Design the plate that closes the rear of a chuck's air cylinder and locates the chuck on a rotary table. All heights run forward from the table's face. The table has an 80 mm spigot, 6 mm high, and six M8 bolts on a 148 mm circle. The chuck body's rear face lies at 8 mm, with a cylinder mouth of 133 mm. A fixed ring of 162 mm bore around the body begins at 8.1 mm and must be kept from sliding off. The piston, whose hub is 60 mm across, stops at 16 mm with up to 8.2 kN. A central tube, 24.9 mm outside, ends at 7.5 mm and must be sealed. Air reaches 7 bar. The plate must always go back at the same angle after service. Yearly need: 300.

The plate joins two centrings, table and body, so they must be true to each other. I turn it from a sawn disc of C45 in two chuckings, drill it, then grind both faces, the 80 mm recess and the spigot. The spigot has only 0.01 mm of play in the 133 mm mouth.

The flange is 175 mm across and 8 mm thick, so it reaches past the ring's 162 mm bore and traps it. The recess is 7 mm deep, 1 mm more than the table's spigot, with a grinding relief in its corner. In front of it 9 mm of metal remains up to the piston stop at 16 mm.

A groove for a 2 mm O-ring on the spigot seals the cylinder, and another in the 25 mm bore seals the tube, with a lead-in on the side where the tube enters. Six counterbored M5 screws hold the plate to the body. One stands 5° off the pattern, so the plate fits at one angle only.

CAD program (OpenSCAD, mm):

```openscad
// Back plate.

$fn = 96;
TURNED_FN = 360;

EDGE = 0.5;
LEAD_LONG = 1.2;                // lead-in that an O-ring passes
LEAD_DEEP = 0.5;
REGISTER = 0.01;
GLAND_DEPTH = 1.6;              // groove for a 2 mm O-ring cord
GLAND_WIDTH = 2.7;
RECESS_D = 80;
RECESS_DEPTH = 7;
BOLT_CLEARANCE = 9;             // M8
BOLT_R = 74;
BOLT_ANGLES = [30:60:330];
PLATE_D = 175;
PLATE_T = 8;
PLATE_SPIGOT_Z = 14;
PLATE_STOP_Z = 16;              // the piston stops on it
PLATE_STOP_D = 100;
PLATE_SEAL_Z = 10.8;
PLATE_TUBE_SEAL_Z = 11.5;
PLATE_SCREW_R = 73;
PLATE_SCREW_ANGLES = [10, 105, 135, 225, 255, 345];  // the first stands off the pattern, so the plate goes on one way only
INNER_CLEARANCE = 5.5;          // M5
INNER_SINK_D = 9.5;
INNER_SINK = 5.4;
TUBE_D = 25;
MOUTH_D = 133;
SHORT_RELIEF_W = 2;
RELIEF_DEEP = 0.5;
eps = 0.01;

SPIGOT_R = (MOUTH_D - REGISTER) / 2;

// Outside and bore, both as [radius, height] from rear to front.
PLATE_OUTSIDE = [
    [PLATE_D / 2 - EDGE, 0],
    [PLATE_D / 2, EDGE],
    [PLATE_D / 2, PLATE_T - EDGE],
    [PLATE_D / 2 - EDGE, PLATE_T],
    [SPIGOT_R, PLATE_T],
    [SPIGOT_R, PLATE_SPIGOT_Z - EDGE],
    [SPIGOT_R - EDGE, PLATE_SPIGOT_Z],
    [PLATE_STOP_D / 2, PLATE_SPIGOT_Z],
    [PLATE_STOP_D / 2 - (PLATE_STOP_Z - PLATE_SPIGOT_Z), PLATE_STOP_Z]
];
PLATE_INSIDE = [
    [RECESS_D / 2 + EDGE, 0],
    [RECESS_D / 2, EDGE],
    [RECESS_D / 2, RECESS_DEPTH],
    [TUBE_D / 2, RECESS_DEPTH],
    [TUBE_D / 2, PLATE_STOP_Z - LEAD_LONG],
    [TUBE_D / 2 + LEAD_DEEP, PLATE_STOP_Z]
];

function reversed(points) = [for (i = [len(points) - 1:-1:0]) points[i]];

module circle_of(r, angles) {
    for (a = angles)
        rotate([0, 0, a])
            translate([r, 0, 0])
                children();
}

// Half section of a groove, open at the face.
module groove(face_d, root_d, z, width) {
    face_r = face_d / 2 + sign(face_d - root_d) * eps;
    translate([min(face_r, root_d / 2), z - width / 2])
        square([abs(face_r - root_d / 2), width]);
}

module shaft_gland(bore_d, z) {
    groove(bore_d, bore_d - 2 * GLAND_DEPTH, z, GLAND_WIDTH);
}

module bore_gland(bore_d, z) {
    groove(bore_d, bore_d + 2 * GLAND_DEPTH, z, GLAND_WIDTH);
}

module plate_section() {
    difference() {
        polygon(concat(PLATE_OUTSIDE, reversed(PLATE_INSIDE)));
        shaft_gland(MOUTH_D, PLATE_SEAL_Z);
        bore_gland(TUBE_D, PLATE_TUBE_SEAL_Z);
        groove(RECESS_D, RECESS_D + 2 * RELIEF_DEEP, RECESS_DEPTH - SHORT_RELIEF_W / 2, SHORT_RELIEF_W);
    }
}

module through_hole(d) {
    translate([0, 0, -1])
        cylinder(d = d, h = PLATE_T + 2);
}

module plate() {
    difference() {
        rotate_extrude($fn = TURNED_FN)
            plate_section();

        circle_of(BOLT_R, BOLT_ANGLES)
            through_hole(BOLT_CLEARANCE);

        // Screws sunk from behind
        circle_of(PLATE_SCREW_R, PLATE_SCREW_ANGLES) {
            through_hole(INNER_CLEARANCE);
            translate([0, 0, -eps])
                cylinder(d = INNER_SINK_D, h = INNER_SINK + eps);
        }
    }
}

plate();
```
